- Needed: 200,000 a year, one for each robot vacuum.
- Job: carry the free end of the floor roller. The user takes the roller out to clean off hair and pulls this piece from its end by hand.
- Datum: roller axis, x outward along it.
- Journal: plain steel pin, 4 mm, ending at x = 85, turning at 1,300 rpm.
- A felt washer on the roller ends at x = 77.
- Seat: a fixed pocket with flat sides, 12.5 mm apart at its mouth below and narrowing to 12.1 mm at a flat roof 6 mm above the axis. A removable frame supports the piece 6 mm below the axis and stops it at x = 89.1.
- Radial load up to 5 N when something jams at this end.
- Fine dust and hair; no regular oiling.

The seat is flat-sided and the pin is round, so a 12 mm square block with a blind bore keeps still while the pin turns in it. It runs from x = 77.2 to 89, just clear of the felt and the end stop.

Acetal runs dry on steel. The pin sits 7.8 mm deep, so 5 N gives 5 / (4 x 7.8) = 0.16 MPa at 0.27 m/s, a light duty. The bore is 4.35 mm at its mouth and narrows with the draft, leaving about 0.2 mm at the pin's end: loose enough to pull off by hand. Its outer end is closed by 1.6 mm, which keeps dust out on that side.

A solid square would have thick corners that sink as they cool, so four 2 mm holes core them from the outer face. The piece draws along its axis in a simple injection mould.

CAD program (OpenSCAD, mm):

```openscad
// Roller cap. It is drawn along z, which is the brief's x: the roller's axis, outward, from the same origin.

$fn = 96;

THIN = 1.6;
FINE_DRAFT = 0.6;
PLAY = 0.2;
CAP_W = 12;
CAP_ENDS = [77.2, 89];
JOURNAL_D = 4;

eps = 0.01;

// A square post with corners of radius r, narrowing upward by the draft.
module post(w, r, h, draft) {
    hull()
        for (x = [-1, 1], y = [-1, 1])
            translate([x * (w / 2 - r), y * (w / 2 - r), 0])
                cylinder(h = h, r1 = r, r2 = r - h * tan(draft));
}

// A round pocket, open at z = 0 and narrowing upward by the draft.
module pocket(d, depth, draft) {
    translate([0, 0, -eps])
        cylinder(h = depth + eps,
                 r1 = d / 2 + eps * tan(draft),
                 r2 = d / 2 - depth * tan(draft));
}

module roller_cap() {
    z0 = CAP_ENDS[0];
    z1 = CAP_ENDS[1];
    depth = z1 - z0 - THIN;

    difference() {
        translate([0, 0, z0])
            post(CAP_W, 3, z1 - z0, FINE_DRAFT);

        for (k = [0:3])
            rotate([0, 0, 45 + 90 * k])
                translate([5, 0, z1])
                    mirror([0, 0, 1])
                        pocket(2, depth, FINE_DRAFT);

        translate([0, 0, z0])
            pocket(JOURNAL_D + PLAY + 0.15, depth, FINE_DRAFT);
    }
}

roller_cap();
```
